- Holds the moving end of a cable chain on a carriage that runs sideways at up to 330 mm/s.
- Origin midway between two M3 threads in the carriage's upright rear face; x along the travel, y away from the face, z up.
- Those threads: x ±4.
- The chain's end link has a flat foot, 16 (x) by 14 (y), that must lie level with its middle at y 9, z 15.5. Two M3 screws go down through it at x ±4.
- A switch stands beside it, its near side at x -10.9.
- Chain and cables pull with up to 5 N at the foot.
- Dry, indoors. 200 needed a year.

The link wants a level seat on an upright face, which is one right-angle bend. I laser-cut it from 1.5 mm 5052 and fold it to an inner radius of 1.5, which this alloy takes without cracking.

The width is 18, 1 more than the link's foot on each side, and stays 1.9 clear of the switch. The upright leg goes 4.5 below its screws; the shelf runs back 16, to the far edge of the foot. At 5 N and 9 mm the moment is 45 N mm. Across the leg's two 3.4 holes, 11.2 mm of sheet is left, so the stress is about 11 MPa.

A 1.5 mm sheet is too thin for a good M3 thread, so two clinch nuts go in from below, and the link can be screwed down from above. They set the bracket's width: an M3 clinch nut needs 4.8 from the middle of its hole to the sheet's edge. At the foot's own width of 16 it would have 4, so the edge would bulge and the nut grip less; 18 gives 5. Tumbling takes off the sharp edges before anodising.

The model, in CadQuery:

```python
"""Chain bracket. Carries the chain's moving link level. The brief's origin lies at (-13, 34, -56.5) in this model; the axes point the same ways."""

import cadquery as cq

CLEAR = {3: 3.4, 4: 4.5, 5: 5.5}
CLINCH = {3: (4.2, 6.3, 1.5), 4: (5.4, 7.9, 2), 5: (6.4, 8.7, 2)}  # shank, body, height
CHAIN_D = 10
CHAIN_END = (16, 14, 2, 8)
CHAIN_GAP = 2
SHELF_T = 1.5
BRACKET_W = 18  # leaves 5 from the middle of each clinch nut to the edge; M3 needs 4.8
SENSOR_PITCH = 19
ARM_Z = 265
X_SHAFT_Z = 218
CARRIAGE_Y, CARRIAGE_T = 142, 34
CARRIAGE_ZS = (-61, -31, 24, 60)
SHAFT_DZ = X_SHAFT_Z - ARM_Z
CHAIN_END_X, CHAIN_DZ, CHAIN_LIFT = -13, -34, CHAIN_END[2] + CHAIN_D / 2
CHAIN_Y = CARRIAGE_Y + CARRIAGE_T + CHAIN_GAP + CHAIN_END[1] / 2

CHAIN_SCREWS = (CHAIN_END_X, CARRIAGE_T, SHAFT_DZ - SENSOR_PITCH / 2)  # midway between the two
CHAIN_SEAT = (CHAIN_END_X, CHAIN_Y - CARRIAGE_Y, CHAIN_DZ - CHAIN_LIFT)

x, y, z = CHAIN_SEAT
end_y = y + CHAIN_END[1] / 2
inner, outer = SHELF_T, 2 * SHELF_T  # bend radii

# Folded sheet, drawn from the side
bracket = (
    cq.Workplane("YZ", origin=(x - BRACKET_W / 2, 0, 0))
    .moveTo(CARRIAGE_T, CARRIAGE_ZS[0])
    .lineTo(CARRIAGE_T, z - outer)
    .tangentArcPoint((outer, outer))
    .lineTo(end_y, z)
    .lineTo(end_y, z - SHELF_T)
    .lineTo(CARRIAGE_T + outer, z - SHELF_T)
    .tangentArcPoint((-inner, -inner))
    .lineTo(CARRIAGE_T + SHELF_T, CARRIAGE_ZS[0])
    .close()
    .extrude(BRACKET_W)
)

# Screw holes to the carriage
bracket = (
    bracket.copyWorkplane(cq.Workplane("XZ", origin=CHAIN_SCREWS))
    .rarray(CHAIN_END[3], 1, 2, 1)
    .hole(CLEAR[3], SHELF_T)
)

# Clinch nut holes under the chain's end
bracket = (
    bracket.copyWorkplane(cq.Workplane("XY", origin=CHAIN_SEAT))
    .rarray(CHAIN_END[3], 1, 2, 1)
    .hole(CLINCH[3][0], SHELF_T)
)

result = bracket
```
